This cross member ties the rear ends of a robot's two side plates together. Their inner faces are 356 mm apart. Each plate has one 5.5 mm hole, and the line through both is the datum: x from its middle, y rearward, z up.

A radio stands on top, with its underside at z 7.5 and M4 threads at x -114.6 and -35.4, y 2. A bumper rail lies underneath at z -7.5, held by M4 screws at x ±55 and ±155. It has 9 mm holes for the heads of the radio's screws, and its ends reach 8 mm under the side plates, whose lower edges are at z -7.5 too. A lead rises through a 12 mm cable plug at x 30. A 15 mm wide foam strip seals against the outer shell, whose wall is at y 17; the strip should be squeezed to 7 mm.

The rail passes on pushes of 250 N forward, 19.5 mm below the datum line, anywhere along it. Road spray reaches the underside. 100 a year. In front there is room to y -10.5.

A solid bar suits this best, because its ends can take threads and its faces serve radio, rail and seal at once. I use 6061-T6 flat bar, 20 × 15, sawn to 356 mm and powder coated.

The 15 mm height fills the space between radio and rail and backs the whole foam strip. The rear face at y 10 leaves the strip its 7 mm.

Each end has one M5 thread, 11 deep. The radio gets 4.5 mm through holes for screws from below. The rail gets four M4 threads, 9 deep, which stay blind under the top face.

The 12 mm lead hole is the weakest place, with 4 mm left on each side. A 250 N push there makes 21.6 N m, and 28 MPa on 784 mm³.

The push also twists the bar with 250 × 0.0195 = 4.9 N m. Friction under the two end screws has to hold that. If it slips, the rail's front edge rises against the side plates' lower edges, 8 mm in front of the datum line, with up to 4.9 / 0.008 = 610 N. That stops the turn, but how far the rail's ends give needs a test.

CAD program (CadQuery, mm):

```python
"""Rear sill."""

import cadquery as cq

PITCH = {3: 0.5, 4: 0.7, 5: 0.8, 6: 1, 8: 1.25, 16: 1.5, 20: 1}  # M16 and M20 are fine
CLEAR = {3: 3.4, 4: 4.5, 5: 5.5, 6: 6.6, 8: 9}
CORE = {3: 2.5, 4: 3.3, 5: 4.2, 6: 5, 8: 6.8, 16: 14.5, 20: 19}
PLATE_X = 178
FRAME_REAR, SILL = 464, (20, 15)  # a sill joins the side plates at each end
REAR_RAIL_SCREW_X = (-155, -55, 55, 155)
REAR_LEAD_X, REAR_LEAD_HOLE_D = 30, 12  # where the lead passes the sill, and the hole for its cable plug
RADIO_AT, RADIO = (-75, 456), (110, 22, 76)  # the radio's middle in plan, and its size
FIXING = 0.72  # a unit's two screws lie this share of its longer side apart
SIDES = (-1, 1)


def drill(body, face, points, d, depth):
    plane = body.faces(face).workplane(centerOption="CenterOfBoundBox")
    return plane.pushPoints(points).hole(d, depth)


def tap(body, face, points, d, depth):
    """Blind threads, with the core hole three pitches deeper."""
    body = drill(body, face, points, d, depth)
    return drill(body, face, points, CORE[d], depth + 3 * PITCH[d])


def fixings(centre, size):
    """The two screws under a bought unit."""
    dx, dy = (FIXING * size[0] / 2, 0) if size[0] >= size[1] else (0, FIXING * size[1] / 2)
    return [(centre[0] + side * dx, centre[1] + side * dy) for side in SIDES]


SILL_Y = FRAME_REAR - SILL[0] / 2
REAR_RAIL_SCREWS = [(x, 0) for x in REAR_RAIL_SCREW_X]


def make_sill():
    sill = cq.Workplane("XY").box(2 * PLATE_X, *SILL)
    for end in ("<X", ">X"):
        sill = tap(sill, end, [(0, 0)], 5, 11)
    return sill


radio_screws = [(x, y - SILL_Y) for x, y in fixings(RADIO_AT, RADIO)]

sill = make_sill()
sill = drill(sill, ">Z", radio_screws, CLEAR[4], SILL[1])
sill = drill(sill, ">Z", [(REAR_LEAD_X, 0)], REAR_LEAD_HOLE_D, SILL[1])
sill = tap(sill, "<Z", REAR_RAIL_SCREWS, 4, 9)

result = sill
```
